In a broad-beam ion source, this part glows in front of a 76 mm aperture and must emit about 5 A of electrons, heated by a supply of at most 24 V and 20 A, in argon, oxygen or nitrogen at 4e-4 mbar or below. It bridges two parallel 1/4-28 studs, 57 mm either side of the aperture's axis; each rises from a flat seat of 12.3 mm diameter with a raised pilot, 9.4 mm across and 0.35 mm high, and carries a 15.5 mm washer and a nut, together 6.4 mm high, that clamp down towards the seat. The earthed plate round the aperture lies 17.5 mm behind the seats, nothing may stand more than 28 mm in front of them, and 150 a year go into new sources, with replacements on top because each burns out within a shift or two.

Emitting 5 A takes more hot wire than the 114 mm between the studs. Tungsten gives about 1.4 A/cm² at 2,400 °C, so 243 mm of 0.5 mm wire, with 3.8 cm² of surface, gives about 5.3 A. I wind that length into 12 turns, 28.8 mm long, centred on the aperture. Gaps of 1.9 mm keep the turns from shorting.

At 0.77 µΩ m the coil has 0.95 Ω and drops 19 V at 20 A. Legs equally hot would add 5.6 V, slightly too much; their clamped ends run cooler, so the current at 24 V needs testing.

The coil is 6.9 mm across and rises from seat level, so it ends flush with the nuts. Each leg aims at its stud's centre and ends in a 250° hook, 9.5 mm inside, which can't slip sideways off the pilot. The wire stands 0.15 mm above the pilot, so the washer clamps it. Tungsten is brittle cold, so the wire is wound and bent warm.

CAD program (CadQuery, mm):

```python
"""Filament. A coil along x that stands on two level legs; each leg ends in a hook round its support's pilot.
z = 0 is the centre line of the legs' wire, 0.25 mm in front of the seats; +z points to the front."""

from math import acos, asin, cos, degrees, radians, sin
import cadquery as cq

ROD_R = 57
WIRE_D, COIL_R, COIL_PITCH, COIL_TURNS, KINK_R = 0.5, 3.2, 2.4, 12, 1
HOOK_R = 5
HOOK_ANGLE = 250
COIL_L = COIL_TURNS * COIL_PITCH
NECK_ANGLE = degrees(acos(KINK_R / (HOOK_R + KINK_R)))
SKEW = degrees(asin(KINK_R / ROD_R))
LEG_L = ROD_R * cos(radians(SKEW)) - (HOOK_R + KINK_R) * sin(radians(NECK_ANGLE)) - KINK_R - COIL_L / 2


def filament_leg():
    bent_x = -COIL_L / 2 - KINK_R
    neck_x = bent_x - LEG_L
    neck = radians(NECK_ANGLE)
    hook_x = neck_x - (HOOK_R + KINK_R) * sin(neck)
    hook_end = radians(90 - NECK_ANGLE + HOOK_ANGLE)
    return (
        cq.Workplane("XY")
        .moveTo(-COIL_L / 2, 0)
        .threePointArc(
            (bent_x + KINK_R * cos(radians(45)), -KINK_R * sin(radians(45))),
            (bent_x, -KINK_R),
        )
        .lineTo(neck_x, -KINK_R)
        .tangentArcPoint((neck_x - KINK_R * sin(neck), -KINK_R * cos(neck)), relative=False)
        .tangentArcPoint(
            (hook_x + HOOK_R * cos(hook_end), -KINK_R + HOOK_R * sin(hook_end)),
            relative=False,
        )
    )


coil_plane = cq.Plane(origin=(-COIL_L / 2, 0, COIL_R), xDir=(0, 0, -1), normal=(1, 0, 0))
coil = cq.Wire.makeHelix(COIL_PITCH, COIL_L, COIL_R).moved(coil_plane.location)


def section():
    return cq.Workplane("XZ", origin=(-COIL_L / 2, 0, 0)).circle(WIRE_D / 2)


end = section().sweep(filament_leg())
wire = (
    section()
    .sweep(cq.Workplane(obj=coil), isFrenet=True)
    .union(end)
    .union(end.rotate((0, 0, 0), (0, 0, 1), 180))
)

result = wire
```
